Fitters set the load of a tool balancer by turning this worm with a 14 mm spanner from below, and it must then hold the setting by itself. It drives a 16-tooth wheel of module 1.5, tip diameter 27.9 mm, at 21.5 mm centres; the wheel is hobbed to suit the worm and loads it with up to 9.8 N m, to be taken as 10.8 N m for reserve. Heights count from the wheel's axis. A block on the aluminium case is bored from below: 22 mm from −25 to −15, 21.5 mm up to 14.2, then 8 mm through to its top at 20.5. The thrust acts upward on an 8 × 14 × 1.2 mm washer at the end of the 21.5 mm bore, and a DIN 6799 size 6 ring above the block keeps the worm in. It runs in grease. Annual quantity: 8,000.

Holding without a brake calls for a small lead angle, so the worm has one start on an 18 mm pitch diameter: asin(1.5/18) = 4.8°. It holds while friction stays above about 0.08.

The wheel pushes with 10.8 N m / 12 mm = 0.9 kN on very few teeth. The worm is therefore of 16MnCr5, case hardened and ground on its journals. A 14 mm neck gives the washer a shoulder and spreads the thrust to about 9 MPa.

The worm enters from below, so the diameters fall toward the tip: a 21.94 mm journal, a 21 mm thread and a 7.94 mm tip. The thread is 18 mm long and covers the 17 mm over which the wheel's teeth reach it. The necks at both ends lie just under the 14.25 mm root, so the threading tool runs out freely. The hexagon is 13 mm long and stands wholly below the block.

CAD program (CadQuery, mm):

```python
"""Worm."""

import cadquery as cq
from math import asin, cos, degrees, pi, radians, tan

BLOCK_Z = (-25, 20.5)
MODULE = 1.5
WORM_PITCH_D = 18
LEAD_ANGLE = degrees(asin(MODULE / WORM_PITCH_D))
WORM_LEAD = pi * MODULE / cos(radians(LEAD_ANGLE))
WORM_BORE = 22
WORM_TIP = 8
WORM_SHOULDER = 13
WORM_D, WORM_ROOT, WORM_GAP, WORM_L = WORM_PITCH_D + 2 * MODULE, WORM_PITCH_D - 2.5 * MODULE, 1.15, 18
WORM_JOURNALS = (WORM_TIP - 0.06, WORM_BORE - 0.06)
WORM_NECK = 14
WORM_COLLAR = -16.5
HEX_AF = 14
HEX_Z = -38
WORM_END = 24.5
CLIP_Z = 21.5
CLIP_GROOVE = (6, 0.8)


def turned(*profile):
    """A solid of revolution from (radius, place along the axis)."""
    return cq.Workplane("XZ").polyline(profile).close().revolve(360, (0, 0, 0), (0, 1, 0))


def ring(bore, outside, length):
    return turned((bore / 2, 0), (outside / 2, 0), (outside / 2, length), (bore / 2, length))


def worm_profile(stock):
    """The rising steps from the tip to the head, with stock on the journals."""
    tip, journal = (d / 2 + stock for d in WORM_JOURNALS)
    return [(tip - 0.5, WORM_END), (tip, WORM_END - 0.5), (tip, WORM_SHOULDER), (WORM_NECK / 2, WORM_SHOULDER), (WORM_NECK / 2, WORM_L / 2),
            (WORM_D / 2, WORM_L / 2), (WORM_D / 2, WORM_COLLAR), (journal, WORM_COLLAR - 0.5 - stock), (journal, HEX_Z)]


root, top = WORM_ROOT / 2, WORM_D / 2 + 0.2
wide = WORM_GAP / 2 + (top - root) * tan(radians(20))
groove = (
    cq.Workplane("XZ")
    .polyline([(root, -WORM_GAP / 2), (top, -wide), (top, wide), (root, WORM_GAP / 2)])
    .close()
    .sweep(cq.Wire.makeHelix(WORM_LEAD, WORM_LEAD, WORM_PITCH_D / 2), isFrenet=True)
)

worm = turned((0, WORM_END), *worm_profile(0), (0, HEX_Z))
worm = worm.cut(ring(WORM_NECK, WORM_BORE, -WORM_L / 2 - WORM_COLLAR).translate((0, 0, WORM_COLLAR)))
for turn in range(-3, 3):
    worm = worm.cut(groove.translate((0, 0, turn * WORM_LEAD)))

# DIN 6799 groove
worm = worm.cut(ring(CLIP_GROOVE[0], WORM_D, CLIP_GROOVE[1]).translate((0, 0, CLIP_Z)))

# spanner size to DIN 475
worm = worm.cut(
    cq.Workplane("XY", origin=(0, 0, HEX_Z))
    .circle(WORM_BORE)
    .polygon(6, HEX_AF / cos(radians(30)))
    .extrude(BLOCK_Z[0] - HEX_Z)
)

result = worm
```
